The long side rails of a plate feeding table are hollow steel sections, left open where they are sawn off at the table's ends. People walk past these ends, and the frame is washed and painted after welding.

Requirements for the closure:

- Rail section: 40 mm wide, 60 mm high, 3 mm wall, 6 mm outside corner radius; steel S235.
- It must keep out water, dust and paint for good.
- It may not stand out beyond the rail's four outer faces.
- It may add up to 5 mm to the rail's length.
- It carries no load except knocks from feet and trolleys.
- The rail has its own vent hole for welding.
- Quantity: 120 a year.

A push-in plug would be quicker to fit, but it can be kicked out and doesn't seal. A steel plate welded round its edge closes the rail for good and is painted with the frame.

The plate is 40 x 60 with 6 mm corners, so it follows the rail's outline and leaves no edge standing out. The weld bead does stand out from the rail's faces, and is ground flush all round before painting. The plate is 3 mm thick, the same as the rail's wall: both sides of the weld heat alike, and it stays within the 5 mm allowed. S235 matches the rail.

Laser cutting gives the rounded outline in one step, and nothing needs drilling, since the rail is vented elsewhere.

The part in CadQuery (millimetres):

```python
"""Side rail cap."""

import cadquery as cq

TUBE = 60
THIN_WALL = 3
END_T = 3
SIDE_RAIL_W = 40

length = SIDE_RAIL_W
width = TUBE
thickness = END_T
corner = 2 * THIN_WALL

result = (
    cq.Workplane("XY")
    .rect(length, width)
    .extrude(thickness)
    .edges("|Z")
    .fillet(corner)
)
```
